Each of the grill's three burner banks needs a cover on top that lets out the hot air from behind its 26 kW of gas radiants but sheds drips. Their flue gas leaves by the bank's open front. One design for all; 180 a year.

Datum: middle of the bank's front edge, X across, Y back. The bank's outline goes through X ±162 at Y 0 and 105, and X ±77 at Y 213.5; a 1.5 mm panel lies on its back, to Y 215, and on one bank over one of the slanting sides too. Its top is an 8 mm steel plate, with a window that is open at least from Y 60 to 145 over X ±95.

M8 screws pass through your part at X ±60, Y 190, and on some banks at X ±125 and ±150, Y 32. On others a 10 mm shoulder screw passes at X ±139, Y 13.

Neighbouring banks stand at 30° or more to each other and come within 6.6 mm at their front corners, and both have this cover. Nothing may stand in front of the face.

Heat and washing rule out coated steel, so it is 1.5 mm 304 sheet, laser cut and folded into a shallow lid.

Five edges have a 24 mm lip, which covers the joint between the 8 mm top plate and the bank's sides, so drips run off outside. The front edge has none and stays flush with the face. At the sides the lid stands 3 mm beyond the bank: 1.5 mm of sheet and 1.5 mm of room to slip it on. Two such lids still pass each other with about 1 mm between them.

At the back and the slanting sides it stands 4.5 mm beyond the bank's outline, since a 1.5 mm panel can lie there. That leaves 1.5 mm of room over the panel too. With only 0.2 or 0.3 mm, a fold that is off by 0.5 mm would keep the lid from going on.

Three slots of 180 × 14 mm lie over the window and give about 7,400 mm² for the hot air. Narrow slots keep the sheet between them stiff.

Left open to the sky, the slots would let drips in over 12% of the lid. So a 5 mm high rim, 190 × 80 mm, is welded all round them, and a roof of the same sheet, 220 × 110 mm, stands 20 mm above the lid on four feet folded from its ends and welded down. The roof reaches at least 12 mm past the rim, and ends short of all the screws, so a key still gets to them. Between the rim and the roof 2 × (190 + 80) × (20 − 5) = 8,100 mm² stays open, more than the slots have.

Every bank gets the full set of holes, 9 mm for the M8 screws and 11 mm for the shoulder screws. That way one part serves all three positions. But the holes that a bank doesn't use, two on the middle one and five on each of the others, let drips in. Each needs an M8 grub screw, 8 mm long, in the top plate's thread below it.

The part in FreeCAD (millimetres):

```python
"""Bank cap, drawn upside down: the lid's top face lies on z = 0, the lips point up and the roof lies below."""

import math
import FreeCAD as App
import Part
from FreeCAD import Vector

SKIN = 1.5
BANK_HALF = 162
BANK_SIDE = 105
BANK_D = 215
BANK_BACK_HALF = 77
BANK_CAP_LIP = 24
PIVOT_IN_BANK = (139, 13)
PZ = Vector(0, 0, 1)
BOTH = (-1, 1)
CLEARANCE = {3: 3.4, 4: 4.5, 4.2: 4.8, 5: 5.5, 6: 6.6, 8: 9, 10: 11}


def bore(d, z0, z1, at=(0, 0)):
    return Part.makeCylinder(d / 2, z1 - z0, Vector(at[0], at[1], z0))


def outline(*corners):
    """A face through corners."""
    return Part.Face(Part.makePolygon([*corners, corners[0]]))


def folded(points, t=SKIN):
    """The section of a folded sheet. The points run along one face, the metal lies to their left, bends have an inside radius of t."""
    points = [Vector(x, y, 0) for x, y in points]
    ways = [(b - a).normalize() for a, b in zip(points, points[1:])]
    lefts = [Vector(-w.y, w.x, 0) for w in ways]
    sides = []
    for depth in (0, t):
        edges = []
        here = points[0] + lefts[0] * depth
        for k in range(1, len(ways)):
            turn = math.atan2(ways[k - 1].cross(ways[k]).z, ways[k - 1].dot(ways[k]))
            r = 2 * t if turn > 0 else -t
            centre = points[k] - ways[k - 1] * (r * math.tan(turn / 2)) + lefts[k - 1] * r
            middle = (lefts[k - 1] + lefts[k]).normalize()
            arc = [centre - n * (r - depth) for n in (lefts[k - 1], middle, lefts[k])]
            edges += [Part.LineSegment(here, arc[0]).toShape(), Part.Arc(*arc).toShape()]
            here = arc[2]
        edges.append(Part.LineSegment(here, points[-1] + lefts[-1] * depth).toShape())
        sides.append(edges)
    start, end = [Part.LineSegment(points[k], points[k] + lefts[k] * t).toShape() for k in (0, -1)]
    return Part.Face(Part.Wire([*sides[0], end, *reversed(sides[1]), start]))


def pan(corners, heights, t=SKIN, gap=0.2):
    """A sheet on z = 0 with a flange folded up along each side that has a height. The corners are the outside ones, counter-clockwise."""
    corners, bend = [Vector(x, y, 0) for x, y in corners], 2 * t
    ways = [(b - a).normalize() for a, b in zip(corners, corners[1:] + corners[:1])]
    lefts = [Vector(-w.y, w.x, 0) for w in ways]

    def inset(k, before, after):
        a, b = corners[k] + lefts[k - 1] * before, corners[k] + lefts[k] * after
        return a + ways[k - 1] * ((b - a).dot(lefts[k]) / ways[k - 1].dot(lefts[k]))

    floor = [inset(k, bend * bool(heights[k - 1]), bend * bool(heights[k])) for k in range(len(corners))]
    rim = [inset(k, t * bool(heights[k - 1]), t * bool(heights[k])) for k in range(len(corners))]
    sheet = outline(*floor).extrude(PZ * t)
    flanges = []
    for k, height in enumerate(heights):
        if height:
            after = (k + 1) % len(corners)
            first, last = (t * (ways[n - 1].dot(ways[n]) > 0.1) for n in (k, after))  # reliefs at blunt corners
            section = folded([(-t / 2, 0), (bend, 0), (bend, height)], t)
            section.Placement = App.Placement(
                floor[k] + ways[k] * first,
                App.Rotation(lefts[k] * -1, PZ, ways[k] * -1, "ZXY"),
            )
            flanges.append(section.extrude(ways[k] * ((floor[after] - floor[k]).Length - first - last)))
            a = rim[k] + ways[k] * (gap * bool(heights[k - 1])) + PZ * (bend + t / 2)
            b = rim[after] - ways[k] * (gap * bool(heights[after])) + PZ * (bend + t / 2)
            wall = outline(a, b, b - lefts[k] * t, a - lefts[k] * t)
            flanges.append(wall.extrude(PZ * (height - bend - t / 2)))
    return sheet.multiFuse(flanges).removeSplitter()


def slot(length, width, y):
    """A face with round ends, length overall, centred on (0, y)."""
    r = width / 2
    x = length / 2 - r
    return Part.Face(Part.Wire([
        Part.LineSegment(Vector(-x, y - r, 0), Vector(x, y - r, 0)).toShape(),
        Part.Arc(Vector(x, y - r, 0), Vector(x + r, y, 0), Vector(x, y + r, 0)).toShape(),
        Part.LineSegment(Vector(x, y + r, 0), Vector(-x, y + r, 0)).toShape(),
        Part.Arc(Vector(-x, y + r, 0), Vector(-x - r, y, 0), Vector(-x, y - r, 0)).toShape(),
    ]))


BANK_INSIDE = BANK_D - SKIN
LINK_HOLES = ((125, 32), (150, 32))
BANK_REAR_HOLE = (60, 190)
SLOTS_Y = 105  # middle of the slots, the rim and the roof
RIM_W, RIM_D, RIM_H = 190, 80, 5  # welded all round the slots
ROOF_W, ROOF_D, ROOF_TOP, FOOT_W = 220, 110, 20 + SKIN, 15  # its four feet are welded to the lid


def bank_outline(grown):
    """It grows half as much again at the back and the slanting sides, where panels lie on the bank."""
    half = [(BANK_HALF + grown, 0), (BANK_HALF + grown, BANK_SIDE + 1.16 * grown), (BANK_BACK_HALF + 0.73 * grown, BANK_INSIDE + 1.5 * grown)]
    return [(-half[0][0], 0), *half, *[(-x, y) for x, y in reversed(half[1:])]]


cap = pan(bank_outline(2 * SKIN), [0] + [BANK_CAP_LIP] * 5)

# slots for the hot air
cuts = [slot(180, 14, SLOTS_Y + dy).extrude(PZ * SKIN) for dy in (-28, 0, 28)]

# the rim round them
rim = Part.makeBox(RIM_W, RIM_D, RIM_H, Vector(-RIM_W / 2, SLOTS_Y - RIM_D / 2, -RIM_H))
rim = rim.cut(Part.makeBox(
    RIM_W - 2 * SKIN, RIM_D - 2 * SKIN, RIM_H,
    Vector(-RIM_W / 2 + SKIN, SLOTS_Y - RIM_D / 2 + SKIN, -RIM_H),
))

roof = folded([(-ROOF_W / 2, 0), (-ROOF_W / 2, -ROOF_TOP), (ROOF_W / 2, -ROOF_TOP), (ROOF_W / 2, 0)])
roof.Placement = App.Placement(Vector(0, SLOTS_Y - ROOF_D / 2, 0), App.Rotation(Vector(1, 0, 0), 90))
roof = roof.extrude(Vector(0, ROOF_D, 0))
for s in BOTH:  # between the feet the roof ends at the bend
    roof = roof.cut(Part.makeBox(
        4 * SKIN, ROOF_D - 2 * FOOT_W, ROOF_TOP,
        Vector(s * ROOF_W / 2 - 2 * SKIN, SLOTS_Y - ROOF_D / 2 + FOOT_W, -ROOF_TOP),
    ))

for d, (x, y) in ((11, PIVOT_IN_BANK), *[(CLEARANCE[8], at) for at in (BANK_REAR_HOLE, *LINK_HOLES)]):
    for s in BOTH:
        cuts.append(bore(d, 0, SKIN, (s * x, y)))

result = cap.cut(cuts).multiFuse([rim, roof]).removeSplitter()
Part.show(result)
```
